Each pole of a knife switch breaks 60 A at 600 V AC inside an insulating chute. Three identical plates, stacked 5 mm apart across the blade's path, are to draw the arc in, split it and cool it.
- Datum: the chute's back wall and its centre plane.
- The chute is 19 mm deep in front of its back wall. Its channel is 20.4 mm wide, with grooves in both sides that are 25 mm apart at their floors and 2 mm high. These are the sizes at the open front; the draft of 0.6° a side makes each 0.4 mm less at the back wall.
- The blade is 3 mm thick and moves in the centre plane, square to the plates. At the plates it comes within 6.6 mm of the back wall, and it must not touch them.
- Hot gas must be able to rise along the back wall past all three plates.
- The plates slide in from the chute's open front.
- Nine go into each switch, 13,500 a year.

An arc is drawn toward magnetic metal, so the plates are steel: DC01, blanked and zinc plated. It is drawn 1.5 mm thick but must be 1.2 mm, to fit the grooves. At 13,500 a year a blanking tool pays.

Each plate is 24 x 19 mm. It slides into the 25 mm grooves with 0.5 mm a side at the front and 0.3 mm at the back, and is held by 1.8 mm or more along each edge. At the back the grooves are 1.6 mm high, which leaves 0.1 mm for the sheet's tolerance, the zinc and the burr. That is too little: they can add about 0.08 + 0.02 + 0.05 = 0.15 mm. A plate 1.65 mm thick jams some 2.4 mm short of the back wall, where the blade would strike it. The sheet must therefore be 1.2 mm: at 1.35 mm with the same additions, it goes home with 0.25 mm to spare. At 5 mm spacing there is 3.5 mm of air between plates as drawn, and 3.8 mm with the thinner sheet.

The notch for the blade opens 12 mm wide at the front and narrows to 6 mm, which leaves 1.5 mm on each side of the blade. With steel close on both sides, the arc is pulled toward the notch's closed end. That end is 5 mm from the back wall, so the blade clears it by 1.6 mm.

The back edge has a second notch, 16 mm wide and 2 mm deep. It leaves 16 x 2 = 32 mm² for gas to rise behind each plate. Between the two notches 3 mm of steel remains, twice the thickness, which blanks cleanly.

The part in FreeCAD (millimetres):

```python
"""Arc plate."""

import math

import FreeCAD as App
import Part
from FreeCAD import Vector

SHEET = 1.5
CHUTE_X = (336, 357.5)
CHUTE_BACK = 2.5
CHUTE_DEEP = CHUTE_X[1] - CHUTE_X[0] - CHUTE_BACK


def outline(*points):
    """A face through (x, y, corner radius)."""
    corners = []
    for i, (x, y, r) in enumerate(points):
        p = Vector(x, y, 0)
        before = Vector(*points[i - 1][:2], 0)
        after = Vector(*points[(i + 1) % len(points)][:2], 0)
        u = (before - p).normalize()
        v = (after - p).normalize()
        half_angle = u.getAngle(v) / 2
        setback = r / math.tan(half_angle)
        middle = p + (u + v).normalize() * (r / math.sin(half_angle) - r)
        corners.append((p + u * setback, middle, p + v * setback))

    edges = []
    for i, (start, middle, end) in enumerate(corners):
        edges.append(Part.Arc(start, middle, end).toShape())
        edges.append(Part.LineSegment(end, corners[(i + 1) % len(corners)][0]).toShape())
    return Part.Face(Part.Wire(edges))


def both_sides(*half):
    return [(-p[0], *p[1:]) for p in half[::-1]] + list(half)


plate = outline(*both_sides((3, 5, 2), (3, 12, 2), (6, CHUTE_DEEP, 1), (12, CHUTE_DEEP, 1), (12, 0, 1), (8, 0, 0.8), (8, 2, 0.8))).extrude(Vector(0, 0, SHEET))

result = plate
Part.show(result)
```
